A sorting grapple's shell ends in a replaceable cutting blade. Design the fixed plate that the blade is bolted against.

Heights are from the cutting edge, depths from the blade's flat back. The blade is 310 mm wide, 105 mm high and 12 mm thick. Below 22 mm its back is bevelled away. Three M12 bolts pass at 55 mm height, one in the middle and one 103 mm to each side. The shell's side plates have their inner faces 280 mm apart and their front edges flush with the blade's back. The shell's skin comes down from above, ends at 115 mm height, and lies 5 to 11 mm deep.

A jammed shell can pull the edge forward, away from your part, with 54 kN. Stones scrape along the inside. 600 a year.

The pull at the edge levers the blade about its top: 54 x 105 / 50 = 113 kN on the bolts, 38 kN each. The plate has to hold the nuts against that and give the blade a flat bed.

A plain rectangle does it, 280 x 93 x 10 mm, laser cut with its three holes. It fits between the side plates with its face flush with their edges, so the blade rests on all of them. It starts at 22 mm, where the blade's full thickness starts, and ends at 115 mm against the skin.

At 10 mm depth it overlaps the skin's end by 5 mm, enough for a seam on both faces. Round an 18 mm nut, 38 kN shears it with 67 MPa. Bending asks more. The blade stiffens the plate between the outer bolts; from there each end carries half the pull, 57 kN, over 37 mm to its side plate. Held stiffly at both ends of that stretch, the plate bends with 57 x 37 / 2 = 1050 Nm, which makes 790 MPa in the 79.5 x 10 mm beside the hole. Structural steel S355 would bend. 450 HB wear steel yields near 1200 MPa and holds, and the scraping stones ask for it too. The 13.5 mm holes give the bolts some play to find the blade.

The part in build123d (millimetres):

```python
"""Lip."""

from build123d import *

M12_CLEAR = 13.5
JAW_W = 300
RIB_T = 10
SKIN_W = JAW_W - 2 * RIB_T
LIP_T, LIP_TOP, LIP_BOTTOM = 10, 115, 22  # heights above the blade's edge
BLADE_BOLT_Z = 55
BLADE_BOLT_PITCH = 103
BLADE_HOLES = [(k * BLADE_BOLT_PITCH, BLADE_BOLT_Z) for k in (-1, 0, 1)]

with BuildPart() as part:
    with Locations((0, LIP_BOTTOM)):
        Box(SKIN_W, LIP_TOP - LIP_BOTTOM, LIP_T, align=(Align.CENTER, Align.MIN, Align.MIN))
    with Locations(BLADE_HOLES):
        Hole(M12_CLEAR / 2)

result = part.part
```
